In a piston pump, a flat retainer plate of hardened steel holds the slippers down and wobbles at up to 17.5° as it turns; this guide is the ball on which it tilts. Its datum is the ball centre on the shaft axis: the plate's spherical seat has a radius of 20.53 mm and spans 4 to 7 mm in front of the centre when the plate is square, the barrel's 35 mm hub ends 5 mm in front of it, and three 2 mm pins on a 27.2 mm circle push the guide forward with 390 N from a plane at 7 mm. The guide turns with the shaft's 24-tooth, module 1, 25° spline at 3,000 rpm in oil and must be free to follow wear along it. We need 1,500 a year.

The seat slides on the ball at every turn, so the guide is bronze, against a hardened steel plate. It is turned, and its spline is cut through.

The ball has a radius of 20.5 mm, 0.03 mm less than the seat. With the plate tilted 17.5°, the contact sweeps from 12.4 mm in front of the centre to 2.2 mm behind it, so the spherical surface runs from 13 mm in front to 3 mm behind.

The barrel's hub occupies the same space, so the guide becomes a cup over it. A 35.5 mm bore clears the 35 mm hub and leaves 2.5 mm of wall at the rim and 1.5 mm at the floor. The cup's floor is at 7 mm, where the pins press, with 2 mm left to the hub's end. The 6 mm of bronze in front of it carries the spline, with a chamfer to find the shaft.

The part in build123d (millimetres):

```python
"""Ball guide."""

import math
from build123d import *

Z = Vector(0, 0, 1)
GUIDE_R, GUIDE_L, GUIDE_SKIRT, GUIDE_BORE, GUIDE_FLOOR = 20.5, 13, 3, 35.5, -7  # a cup over the barrel's hub
HUB_SPLINE = dict(teeth=24, module=1, angle=25, root=23, tip=26.4, play=0.08)


def polar(r, angle):
    return r * math.cos(math.radians(angle)), r * math.sin(math.radians(angle))


def on_ball(r, z):
    """The point at height z on the outline of a ball about the origin."""
    return math.sqrt(r * r - z * z), z


def turned(outline, mode=Mode.ADD, at=Location()):
    with BuildSketch(Plane.XZ) as section:
        with BuildLine():
            for a, b in zip(outline, outline[1:] + outline[:1]):
                RadiusArc(a[:2], b[:2], -b[2]) if len(b) == 3 else Line(a[:2], b)
        make_face()
    add(at * revolve(section.sketch, Axis.Z, mode=Mode.PRIVATE), mode=mode)


def lead_in(at, along, d, size):
    turned([(0, 0), (d / 2 + size, 0), (d / 2 - size, 2 * size), (0, 2 * size)], Mode.SUBTRACT, Plane(at, z_dir=along).location)


def tooth_thickness(d, teeth, module, angle, play, **_):
    pressure = math.radians(angle)
    local = math.acos(min(teeth * module * math.cos(pressure) / d, 1))
    return d * ((math.pi / 2 + play / module) / teeth + math.tan(pressure) - pressure - math.tan(local) + local)


def spline_points(teeth, root, tip, **form):
    """Eight points a tooth round an involute spline."""
    flank = [(d / 2, math.degrees(tooth_thickness(d, teeth, **form) / d)) for d in (root, (root + tip) / 2, tip)]
    tooth = [(r, -a) for r, a in flank] + [(tip / 2, 0)] + flank[::-1] + [(root / 2, 180 / teeth)]
    return [polar(r, 180 + a + 360 / teeth * k) for k in range(teeth) for r, a in tooth]


def splined(spline, start, end, mode=Mode.ADD):
    points = spline_points(**spline)
    with BuildSketch(Plane.XY.offset(start)) as section:
        with BuildLine():
            for k in range(0, len(points), 2):
                ThreePointArc(points[k - 2], points[k - 1], points[k])
        make_face()
    extrude(section.sketch, end - start, dir=Z, mode=mode)


SPLINE_MOUTH = (HUB_SPLINE["root"], 1)
GUIDE = [on_ball(GUIDE_R, -GUIDE_L), (GUIDE_R, 0, GUIDE_R), (*on_ball(GUIDE_R, GUIDE_SKIRT), GUIDE_R)]
GUIDE_CUP = [(GUIDE_BORE / 2, GUIDE_SKIRT), (GUIDE_BORE / 2, GUIDE_FLOOR)]

with BuildPart() as guide:
    turned([(0, -GUIDE_L), *GUIDE, *GUIDE_CUP, (0, GUIDE_FLOOR)])
    lead_in((0, 0, -GUIDE_L), Z, *SPLINE_MOUTH)
    splined(HUB_SPLINE, -GUIDE_L, 0, Mode.SUBTRACT)

result = guide.part
```
